Please design the cover that closes the battery opening in the rover's floor and carries the pack. Datum: the middle of the pack's bay, on the floor's underside; y runs rearward.

The floor is 4 mm thick. The bay is 73 mm wide and 59 mm long, with a 1.5 mm chamfer round its lower edge. Directly behind it the opening goes on for another 29 mm, 60 mm wide; the pack's plug and its looped leads lie there and need the full depth. M3 threaded fixings are in the floor at x ±42, y 1 and y 45.

The pack is 68 x 56 x 19 mm, weighs 160 g, and must rest level with the floor's top surface. A foam pad presses on it from above; allow 16 N downward in a jolt. The floor is 78 mm above the ground, over carpet edges and loose cables, so nothing should catch. The hatch comes off at each pack change. Two a year.

The pack has to lie 4 mm above the floor's underside, so the hatch is a thin plate with a raised block that fills the bay. The block is 72.4 x 58.4 mm and 4 mm high. With 0.3 mm to spare on each side it also locates the hatch, so the four screws find their threads when it is fitted from below. A 0.8 mm chamfer helps it in.

Behind the block the plate stays flat, which leaves the plug and its leads the whole depth of the floor.

The plate is 3 mm thick and 96 x 99 mm. It laps the opening by 5.5 mm at front and rear, and its width leaves 6 mm from the screws' centres to the edge. Its corners are rounded, and its lower edge has a 2.5 mm chamfer, so that it slides over cables. A 0.4 mm chamfer would leave 2.6 mm of the edge upright, enough to stop a cable up to 5 mm thick; this one leaves 0.5 mm upright and still clears the screw heads. Only the four screw heads stand below the plate.

It is printed in PETG, outer face on the bed and block upward, so it needs no support.

The model, in CadQuery:

```python
"""Battery hatch. z = 0 on the floor's underside, y = 67 at the middle of the pack's bay; the pack lies on the raised part, which locates the hatch in the bay."""

import cadquery as cq

FLOOR_T = 4
LEAD_IN = 0.3
BATTERY_Y = 68
BATTERY_POSTS = 84
BAY = (73, 59)
BAY_Y = 67
PLUG_BAY = (60, 29)
HATCH_T = 3
HATCH_LAP = 5.5
PACK_SOCKET_Y = 112
CLEARANCE = {2: 2.4, 2.2: 2.5, 2.5: 2.8, 3: 3.4, 4: 4.5}
OPENING_L, OPENING_Y = BAY[1] + PLUG_BAY[1], BAY_Y + PLUG_BAY[1] / 2
BAR_POINTS = [(side * BATTERY_POSTS / 2, y) for y in (BATTERY_Y, PACK_SOCKET_Y) for side in (1, -1)]


hatch = (
    cq.Workplane("XY", origin=(0, OPENING_Y, -HATCH_T))
    .box(BATTERY_POSTS + 12, OPENING_L + 2 * HATCH_LAP, HATCH_T, centered=(True, True, False))
    .edges("|Z")
    .fillet(5)
    .faces("<Z")
    .edges()
    .chamfer(2.5)  # slides over cables
)

raised = (
    cq.Workplane("XY", origin=(0, BAY_Y, 0))
    .box(BAY[0] - 2 * LEAD_IN, BAY[1] - 2 * LEAD_IN, FLOOR_T, centered=(True, True, False))
    .edges("|Z")
    .fillet(2)
    .faces(">Z")
    .edges()
    .chamfer(0.8)
)

bar_holes = cq.Workplane("XY").pushPoints(BAR_POINTS).circle(CLEARANCE[3] / 2).extrude(-HATCH_T)

result = hatch.union(raised).cut(bar_holes)
```
